Please design the housing that hangs under a robot's forearm and holds the nut guiding its 16 mm tool shaft. Datum is the forearm's underside, on the shaft's axis. The forearm has a seat of 85 diameter, 2 deep, and M4 screws come down through it at radius 38, at ±45° and ±105° from straight ahead.

The nut's flange sits 16 below the datum. Its body is 48 across and 15 deep, its tail 31 across, ending 50 below the datum. Its flange is 64 across with six M4 holes on 56, and must drop in from above with its pulley. A felt ring, 28 by 3, wipes the shaft at the bottom under a 2 mm cap, 50 across, with four M4 screws on 40. Tools rise to 82 below the datum, so cap and screw heads must stay 4 above that. At full speed the shaft's end pulls 300 N sideways, 245 below the datum. 200 a year, indoors.

The side pull makes about 74 N m at the forearm. Tipping about the front edge, the two rear screws take roughly 0.65 kN each, which M4 holds easily, so the job is mostly one of alignment.

I turn it from 6061-T6. The 85 mm pilot and the 48 mm nut seat are cut in one chucking, so the shaft stands square to the forearm. The piece is 74 mm long. Inside, a 66 mm room clears the nut's flange, and a 33 mm bore clears its tail.

Outside, it keeps 85 mm only where the forearm and flange need it, then cones down to 50 mm, the cap's size. The wall at the foot of the nut's seat is still over 4 mm. The felt's recess is 2.5 deep for a 3 mm ring, so the cap squeezes it onto the shaft. The cap's underside ends 74 mm below the forearm, which leaves 4 mm for low screw heads.

The model, in CadQuery:

```python
"""Nose: origin on the shaft's axis in its lower face, 72 below the forearm's underside; x points straight ahead, z up. The Z_ values are heights above the robot's table."""

import math
import cadquery as cq

Z_PLATE = 245
Z_NOSE = 173
PITCH = {3: 0.5, 4: 0.7, 5: 0.8, 6: 1, 16: 2, 32: 1.5}
RUNOUT = 3  # pitches drilled past a blind thread
THREAD = dict(bottom=8, panel=7.5, rim=7.5, rail=10, nose=10, spline=7.5, cap=9.5, motor=8.2, hub=10.8, screw=8, post=9, earth=8, bar=14, rod=11.5)  # depths of blind threads
POINT = 140  # drill point
FIT = 0.04
LEAD = 0.5  # lead-in chamfers
NUT_D = 48
NUT_BODY = 15
NUT_HOLES = (56, 6, 30)
Z_SPLINE_NUT = 229
NOSE_D, NOSE_END_D, NOSE_SUNK, NOSE_BAND, NOSE_CONE = 85, 50, 2, 14.5, 23.5
NOSE_ROOM, NOSE_BORE, NOSE_LIP, NOSE_LIP_H = 66, 33, 20, 18
NOSE_SCREWS = [(38 * math.cos(math.radians(a)), 38 * math.sin(math.radians(a))) for a in (45, 105, -105, -45)]
CAP_SCREWS = (40, 4, 45)
WIPER_D = 28
WIPER_RECESS = 2.5


def circle_of(holes, x=0):
    """Points of a bolt circle: diameter, count, first angle."""
    d, count, first = holes
    return [(x + d / 2 * math.cos(a), d / 2 * math.sin(a)) for a in (math.radians(first + 360 * k / count) for k in range(count))]


def top(points, z):
    """Places on a face that looks up."""
    return cq.Workplane("XY", origin=(0, 0, z)).pushPoints(points)


def under(points, z):
    """Places on a face that looks down."""
    plane = cq.Plane(origin=(0, 0, z), xDir=(1, 0, 0), normal=(0, 0, -1))
    return cq.Workplane(plane).pushPoints([(x, -y) for x, y in points])


def turned(profile):
    """A solid about z from its half section, as (radius, z)."""
    return cq.Workplane("XZ").polyline(profile).close().revolve(360, (0, 0, 0), (0, 1, 0))


def point(d):
    return d / 2 / math.tan(math.radians(POINT / 2))


def tapped(places, m, depth):
    """Blind threads, with the tap drill's hole beyond them."""
    core, deep = m - PITCH[m], depth + RUNOUT * PITCH[m]
    tool = turned([(0, 0), (m / 2, 0), (m / 2, -depth), (core / 2, -depth), (core / 2, -deep), (0, -deep - point(core))]).val()
    return places.eachpoint(lambda loc: tool.moved(loc), useLocalCoordinates=True)


NOSE_H = Z_PLATE + NOSE_SUNK - Z_NOSE
NOSE_SEAT = Z_SPLINE_NUT - Z_NOSE


def nose_outside():
    band = NOSE_H - NOSE_SUNK - NOSE_BAND
    r = (NOSE_D - FIT) / 2
    return [(NOSE_END_D / 2, 0), (NOSE_END_D / 2, band - NOSE_CONE), (r, band), (r, NOSE_H - LEAD), (r - LEAD, NOSE_H)]


def nose_inside():
    floor = NOSE_SEAT - NUT_BODY - 1
    return [(NOSE_ROOM / 2, NOSE_H), (NOSE_ROOM / 2, NOSE_SEAT), (NUT_D / 2 + LEAD, NOSE_SEAT), (NUT_D / 2, NOSE_SEAT - LEAD), (NUT_D / 2, floor),
            (NOSE_BORE / 2, floor), (NOSE_BORE / 2, NOSE_LIP_H), (NOSE_LIP / 2, NOSE_LIP_H), (NOSE_LIP / 2, WIPER_RECESS), (WIPER_D / 2, WIPER_RECESS), (WIPER_D / 2, 0)]


nose = (
    turned(nose_outside() + nose_inside())
    .cut(tapped(top(NOSE_SCREWS, NOSE_H), 4, THREAD["nose"]))
    .cut(tapped(top(circle_of(NUT_HOLES), NOSE_SEAT), 4, THREAD["spline"]))
    .cut(tapped(under(circle_of(CAP_SCREWS), 0), 4, THREAD["cap"]))
)

result = nose
```
